- Carries the drive motor and the driven rail roller's shaft at the rear of a trolley.
- Axes from the mounting face: X rearward; Y toward the aisle from the trolley's middle; Z up from the lower bolts.
- Frame bolts: M6 at Y −88 and −5, Z 0 and 78. At each, a 1.6 mm washer between frame and bracket keeps the bracket off the frame's welds. Height must be adjustable by at least 2.5 mm each way.
- Roller shaft: along Y at X 43.4, Z 47, 18 mm thick. Its two bearing housings, 48 mm across, seat on outward faces at Y −131 and 33, each with three M4 screws on a 37 mm circle, one straight above the shaft.
- Motor: axis at X 43.4, Z 142; 126 mm across; 30 mm spigot, 14 mm shaft, four M6 threads on a 60 mm circle. It sits inside the aisle-side support, shaft toward the aisle, and must come out to the rear.
- Loads: 270 N up at the tyre, Y −162, and 400 N when someone leans on the trolley's rear; motor peak 16 N m.
- 200 a year.

Two bearing seats and a motor face have to stay parallel, so one folded sheet carries all three: a back plate and two cheeks, in 3 mm S235.

The tyre overhangs the near seat by 31 mm, so the near cheek takes 270 × 195/164 = 321 N. That acts 43.4 mm behind the plate and pulls at the bolt rows with 321 × 43.4/78 = 179 N. The bolts stand 41.5 mm inside the cheek. The worst place is at the bolts, where each half of the plate keeps 55 mm³ beside its slot: 179 × 41.5/55 = 135 MPa. At 400 N the pull is 179 × 400/270 = 265 N, which gives 265 × 41.5/55 = 200 MPa. S235 yields at 235 MPa, so the margin is modest. That is why the plate has no window between its bolts. One of 62 × 55 mm would save 78 g, but 13 mm further in than the bolts each strip beside it would keep only 35 mm³, and at 400 N it would yield: 265 × 41.5 × 70/83/35 = 265 MPa.

The bolt slots give 3 mm each way.

Only the aisle-side cheek rises to the motor. Its 30.2 mm hole centres the spigot. A 16 mm slot runs from there out through the rear edge, sloping down by 30°, so the motor slides out with its shaft in place once the spigot is free. At peak torque each motor screw carries 16/0.03/4 = 133 N.

The part in OpenSCAD (millimetres):

```openscad
// Motor bracket. The program's x, y and z are the brief's Y, Z + 597 and X. In each cheek's own plane, x runs along its bend and y toward the rear.

$fn = 96;
eps = 0.1;

CLEAR_4 = 4.5;
CLEAR_6 = 6.6;
WASHER_T = 1.6;
LENGTH = 700;
DECK_TOP = 690;
DECK_H = 30;
DECK_Z = DECK_TOP - DECK_H / 2;
REAR_CROSS_Z = 597;
PLATE_T = 3;
BRACKET_SET = 3;
RAIL_Z = 644;
DRIVE_X = 745;
MOTOR_Z = RAIL_Z + 95;
MOTOR_BOLT_R = 30;
MOTOR_WAY = 30;
CHEEK_Y = [-128, 30];  // inner faces of the motor bracket
BRACKET_BOLT_Y = [-88, -5];
BRACKET_X = LENGTH + WASHER_T;  // the packing under the bracket keeps it off the welds
BRACKET_BOLTS = [for (y = BRACKET_BOLT_Y, z = [DECK_Z, REAR_CROSS_Z]) [y, z]];
HOUSING_SCREWS = [for (a = [90, 210, 330]) polar(18.5, a)];

low = REAR_CROSS_Z - 10;
high = DECK_Z + 11;
reach = DRIVE_X - BRACKET_X - 2 * PLATE_T;
near = CHEEK_Y[0] + PLATE_T;
far = CHEEK_Y[1] - PLATE_T;
bend_r = 2 * PLATE_T;  // outside of the bends

function polar(radius, degrees) = radius * [cos(degrees), sin(degrees)];
function unit(v) = v / norm(v);
function xy(c) = [c[0], c[1]];

// The arc of radius r that rounds corner p between its neighbours a and b, counterclockwise.
function eased(a, p, b, r) =
    let (
        back = unit(a - p),
        on = unit(b - p),
        half = acos(back * on) / 2,
        centre = p + unit(back + on) * r / sin(half),
        start = atan2(back[0], -back[1]),
        sweep = 180 - 2 * half,
        n = ceil($fn * sweep / 360)
    )
    [for (i = [0 : n]) centre + polar(r, start + sweep * i / n)];

// A face through counterclockwise corners [x, y] or [x, y, radius].
module outline(corners) {
    n = len(corners);
    polygon([
        for (k = [0 : n - 1])
            let (c = corners[k])
            each len(c) < 3
                ? [c]
                : eased(xy(corners[(k + n - 1) % n]), xy(c), xy(corners[(k + 1) % n]), c[2])
    ]);
}

module holes(d, points) {
    for (p = points) translate(p) circle(d = d);
}

module slot(width, a, b) {
    hull() holes(width, [a, b]);
}

// The plate with both bends, which run a little way into the cheeks.
module plate() {
    difference() {
        translate([0, high, 0]) rotate([90, 0, 0]) linear_extrude(high - low)
            difference() {
                outline([
                    [near - bend_r, bend_r + eps],
                    [near - bend_r, 0, bend_r],
                    [far + bend_r, 0, bend_r],
                    [far + bend_r, bend_r + eps]
                ]);
                outline([
                    [CHEEK_Y[0], bend_r + 1],
                    [CHEEK_Y[0], PLATE_T, PLATE_T],
                    [CHEEK_Y[1], PLATE_T, PLATE_T],
                    [CHEEK_Y[1], bend_r + 1]
                ]);
            }
        // without a window, beside which it would yield when someone leans on the trolley
        translate([0, 0, -eps]) linear_extrude(PLATE_T + 2 * eps)
            for (p = BRACKET_BOLTS)
                slot(CLEAR_6, p - [0, BRACKET_SET], p + [0, BRACKET_SET]);
    }
}

module near_cheek() {
    rail = RAIL_Z - low;
    linear_extrude(PLATE_T) difference() {
        outline([
            [0, 0],
            [high - low, 0],
            [high - low, reach + 6, 10],
            [rail + 14, reach + 28, 14],
            [rail - 22, reach + 28, 20],
            [0, 14]
        ]);
        holes(22, [[rail, reach]]);
        holes(CLEAR_4, [for (s = HOUSING_SCREWS) [rail + s[1], reach + s[0]]]);
    }
}

module far_cheek() {
    rail = high - RAIL_Z;
    motor = [high - MOTOR_Z, reach];
    linear_extrude(PLATE_T) difference() {
        outline([
            [0, 0],
            [high - low, 0],
            [high - low, 14],
            [rail + 22, reach + 30, 20],
            [motor[0] - 39, reach + 42, 18],
            [motor[0] - 39, 3, 18],
            [0, 3]
        ]);
        holes(22, [[rail, reach]]);
        holes(CLEAR_4, [for (s = HOUSING_SCREWS) [rail - s[1], reach + s[0]]]);
        holes(30.2, [motor]);
        holes(CLEAR_6, [for (a = [45 : 90 : 315]) motor + polar(MOTOR_BOLT_R, a - MOTOR_WAY)]);
        slot(16, motor, motor + polar(60, 90 - MOTOR_WAY));
    }
}

union() {
    plate();
    translate([near - bend_r, low, bend_r]) rotate([90, 0, 90]) near_cheek();
    translate([far + bend_r, high, bend_r]) rotate([90, 0, -90]) far_cheek();
}
```
